This pin is the axle of a small planet gear in a robot's gearbox, and 540 are needed a year. The gear is 6 mm wide and runs on 23 loose needles, 1.5 mm thick and 5.8 mm long, in a 12.63 mm bore.

The pin stands in a steel plate 3 mm thick, in a 7.97 mm hole, and has no support at its other end. Starting from the plate's face there is a 0.3 mm washer, then the gear, which needs about 0.1 mm of play. At 7.6 mm a fixed wall follows. Gear and needles must not slip off toward that wall. The worst-loaded pin carries 600 N across its axis, at the gear's middle, and the needles roll directly on it.

Needles that roll on the pin need a hard, ground race, so I turn it from 16MnCr5, case-harden it and grind it. Twenty-three needles of 1.5 mm just close a ring at a pitch diameter of 11.02 mm. A race of 9.6 mm puts them on 11.1, close together but free.

The foot is 8 mm in diameter, a press fit, and 2.9 mm long, so it ends just inside the plate. The race's larger diameter makes a shoulder that stops it at the right depth. At that step 600 N on 3.35 mm gives 40 MPa in bending, which is little.

From shoulder to head is 6.4 mm: washer, gear and 0.1 mm of play. The head is part of the pin, 15 mm across, and covers the 12.63 mm bore, so gear and needles stay on without a clip. At 0.8 mm thick it clears the wall by 0.4 mm.

The part in build123d (millimetres):

```python
"""First planet pin. Pressed into the first carrier as far as its shoulder, z = 0. Its hardened head keeps planet and needles on."""

import math
from collections import namedtuple
from build123d import *

CARRIER_FACE = -12.5
CARRIER_PLATE_T = 2
CARRIER_T = 3
SHIM_T = 0.3
END_PLAY = 0.05
Stage = namedtuple("Stage", "planet needles z width pin needle_d needle_l")  # z: the planets' front
SECOND = Stage("Planet", "Needle bearing 8", CARRIER_FACE - SHIM_T - END_PLAY, 8, 8, 2.5, 7.8)  # 2.4 kN on a planet at the peak; its needles are rated 8
POSTS_Z = SECOND.z - SECOND.width - END_PLAY - SHIM_T
CARRIER_Z = POSTS_Z - CARRIER_PLATE_T - SHIM_T
FIRST = Stage("First planet", "First planet needles", CARRIER_Z - CARRIER_T - SHIM_T - END_PLAY, 6, 9.6, 1.5, 5.8)  # 0.6 kN, rated 7
PIN_HEAD = (15, 0.8)
PLANET_PIN = SECOND.pin


def outline(corners, chamfer=False):
    """A face through (u, v) corners; a third number is the corner's radius, or its chamfer."""
    spots, ends = [Vector(*c[:2]) for c in corners], []
    for k, c in enumerate(corners):
        p, size = spots[k], c[2] if len(c) > 2 else 0
        a, b = (spots[k - 1] - p).normalized(), (spots[(k + 1) % len(spots)] - p).normalized()
        half = math.radians(a.get_angle(b)) / 2
        back = size if chamfer or not size else size / math.tan(half)
        crown = p + (a + b).normalized() * (size / math.sin(half) - size) if size and not chamfer else None
        ends.append((p + a * back, crown, p + b * back))
    edges = []
    for (start, crown, end), following in zip(ends, ends[1:] + ends[:1]):
        if (end - start).length > 1e-6:
            edges.append(Edge.make_three_point_arc(start, crown, end) if crown is not None else Edge.make_line(start, end))
        if (following[0] - end).length > 1e-6:
            edges.append(Edge.make_line(end, following[0]))
    return Face(Wire(edges))


def turned(profile, at=Location(), mode=Mode.ADD):
    """Revolves (diameter, z) corners about the z axis of a place; a third number is a chamfer."""
    add(at * Solid.revolve(Plane.XZ * outline([(c[0] / 2, *c[1:]) for c in profile], chamfer=True), 360, Axis.Z), mode=mode)


FIRST_PIN_L = SHIM_T + FIRST.width + 2 * END_PLAY

(head, thick), foot = PIN_HEAD, 0.1 - CARRIER_T
with BuildPart() as piece:
    turned([(0, foot), (PLANET_PIN, foot, 0.3), (PLANET_PIN, 0), (FIRST.pin, 0), (FIRST.pin, FIRST_PIN_L), (head, FIRST_PIN_L), (head, FIRST_PIN_L + thick), (0, FIRST_PIN_L + thick)])

result = piece.part
```
